One piece turns a piston's stroke into the travel of three gripper jaws, pushing them out as it rises and pulling them in as it sinks. Datum: the middle of the shoulder that sits on the piston rod, z up.

- Rod: 32 mm, with an 18 H7 recess 4.5 deep, a countersunk M12 screw from above, and a 3 mm pin standing 2.5 proud at radius 12.4, 10°.
- Housing: flat guide lands at radius 26, in the directions 30°, 150° and 270°. The chamber floor is 0.5 below the shoulder at the bottom of the stroke; the cover is 11.4 above it at the top.
- Jaws at 90°, 210°, 330°: each has a T-groove leaning inward at 40° from the axis, 13.5 wide and 5 deep, behind lips 5 thick and 7.7 apart. With the piston down, its back lies at radius 41 at z 1, where the jaw begins.

Stroke 19.1 mm, greased. Thrust reaches 10 kN down and 10.6 kN up. 300 a year.

Pulling is the harder duty, because the heads then bear only on the jaws' lips. Each arm ends in a T-head 12.5 mm wide on a 5.7 mm web with R1 corners, which leaves two strips 2.4 mm wide. At 10 kN each ramp carries about 4,750 N, and with the jaws closed the strips are 8.8 mm long, so they bear 4,750 / (2 × 2.4 × 8.8) = 112 MPa. That needs a hard skin over a tough core: 16MnCr5, case-hardened, with ramps and pads ground.

The head is 0.08 mm thinner than its groove. Arms bend under load and press hardest at the top, so both faces of the head fall away there by 15°.

Three pads on the hub, 0.04 mm short of the lands, guide the wedge and stop it turning. At 10.8 mm thick it clears the cover by 0.6 mm. Hub and arms are milled. A turned spigot centres it on the rod, and the pin's hole is wide enough only to set the angle.

The model, in CadQuery:

```python
"""Wedge hook. Origin: the middle of the shoulder that sits on the rod."""

import cadquery as cq
from math import cos, hypot, radians, sin, tan

JAW_ANGLES = (90, 210, 330)
LEAD = 0.5
PLAY = 0.08  # of the head in its groove, and on diameter at the pads, where the housing's anodising takes 0.025 of it
SPIGOT_D, SPIGOT_L, SPIGOT_PLAY = 18, 4, 0.02
KEY_PIN_R = 12.4
KEY_PIN_PROUD = 2.5
KEY_HOLE_D = 3.2
MAGNET_ANGLE = 10
SLOT_Z = 44.5
RAMP = 40  # from the centre line
RAMP_R = 41  # where the groove's back meets the slot's floor
HOOK_T, LIP_T, LIP_GAP = 5, 5, 0.4
HOOK_W, WEB_W = 13.5, 7.7
GROOVE_FILLET, WEB_FILLET = 0.5, 1  # in the corners of T-groove and T-head; head and lips end where these begin
UNDER_RELIEF, BACK_RELIEF, RELIEF_ANGLE = 3, 1.5, 15
WEDGE_Z, WEDGE_T = 43.5, 10.8
HUB_R, HUB_FILLET, HOOK_TIP_R, HOOK_LEAD = 19, 6.5, 41, 1
WEDGE_SINK_D, WEDGE_CLEAR = 27, 13  # for ISO 10642 M12
GUIDE_R = 26  # three lands between the T-slots guide the wedge's three ground pads
ARM_T, ARM_WEB = HOOK_W - 2 * GROOVE_FILLET, WEB_W - 2 * WEB_FILLET
PAD_R = GUIDE_R - PLAY / 2


def polar(r, angle):
    """The point r along a direction."""
    a = radians(angle)
    return r * cos(a), r * sin(a)


def from_axis(edge):
    """The distance of an edge's middle from the z axis."""
    return hypot(edge.Center().x, edge.Center().y)


def triangle(r, corner_angle):
    """A triangular prism whose sides lie r from the centre, with a corner at this angle."""
    return cq.Workplane("XY").polygon(3, 4 * r).extrude(WEDGE_T).rotate((0, 0, 0), (0, 0, 1), corner_angle)


def on_ramp(z, depth=0):
    """The radius of the face that lies this deep inside the groove's back, at height z above the gripper's base; the shoulder is at WEDGE_Z."""
    return RAMP_R - (z - SLOT_Z) * tan(radians(RAMP)) - depth / cos(radians(RAMP))


def wedge_blank():
    """A hub with three guide pads, and three arms whose tips have a lead-in."""
    blank = triangle(PAD_R, 90).intersect(triangle(HUB_R, 30))
    arm = cq.Workplane("XY").box(HOOK_TIP_R, ARM_T, WEDGE_T, centered=(False, True, False))
    for angle in JAW_ANGLES:
        blank = blank.union(arm.rotate((0, 0, 0), (0, 0, 1), angle))
    blank = blank.edges("|Z").filter(lambda e: from_axis(e) < PAD_R).fillet(HUB_FILLET)
    return blank.edges("|Z").filter(lambda e: from_axis(e) > HOOK_TIP_R).chamfer(HOOK_LEAD)


def arm_face(depth, relief=0, lean=0):
    """(r, z) of a slanted face of the wedge, from below it to above it; over the height of its relief it leans off the ramp."""
    knee = WEDGE_T - relief
    r = on_ramp(WEDGE_Z + knee, depth)
    return [(on_ramp(WEDGE_Z - SPIGOT_L, depth), -SPIGOT_L), (r, knee), (r - (relief + SPIGOT_L) * tan(radians(RAMP + lean)), WEDGE_T + SPIGOT_L)]


HEAD_BACK = arm_face(PLAY / 2, BACK_RELIEF, RELIEF_ANGLE)
HEAD_UNDER = arm_face(HOOK_T - PLAY / 2, UNDER_RELIEF, -RELIEF_ANGLE)
WEB_FOOT = arm_face(HOOK_T - PLAY / 2 + LIP_T + LIP_GAP)[::2]


def hook_cuts():
    """What an arm along +x loses: a groove with round corners in each side, and its end."""
    grooves = (
        cq.Workplane("XZ", origin=(0, -ARM_WEB / 2, 0))
        .polyline([*HEAD_UNDER, *reversed(WEB_FOOT)])
        .close()
        .extrude(HOOK_W)
        .faces(">Y")
        .edges()
        .fillet(WEB_FILLET)
        .mirror("XZ", union=True)
    )
    end = (
        cq.Workplane("XZ")
        .polyline([*HEAD_BACK, (HEAD_BACK[0][0], HEAD_BACK[-1][1])])
        .close()
        .extrude(ARM_T, both=True)
    )
    return grooves.union(end)


wedge = wedge_blank()
wedge = wedge.faces("|Z").edges().filter(lambda e: abs(from_axis(e) - PAD_R) < 0.01).chamfer(LEAD)

# Each arm ends in a ramp, and two grooves for the jaw's lips leave a T-head on it
cuts = hook_cuts()
for angle in JAW_ANGLES:
    wedge = wedge.cut(cuts.rotate((0, 0, 0), (0, 0, 1), angle))

# Spigot, screw seat and pin hole
spigot = (
    cq.Workplane("XY")
    .circle((SPIGOT_D - SPIGOT_PLAY) / 2)
    .extrude(-SPIGOT_L)
    .faces("<Z")
    .chamfer(LEAD)
)
wedge = (
    wedge.union(spigot)
    .copyWorkplane(cq.Workplane("XY", origin=(0, 0, WEDGE_T)))
    .cskHole(WEDGE_CLEAR, WEDGE_SINK_D, 90)
    .copyWorkplane(cq.Workplane(cq.Plane((*polar(KEY_PIN_R, MAGNET_ANGLE), 0), (1, 0, 0), (0, 0, -1))))
    .cskHole(KEY_HOLE_D, KEY_HOLE_D + 2 * LEAD, 90, KEY_PIN_PROUD + LEAD)
)

result = wedge
```
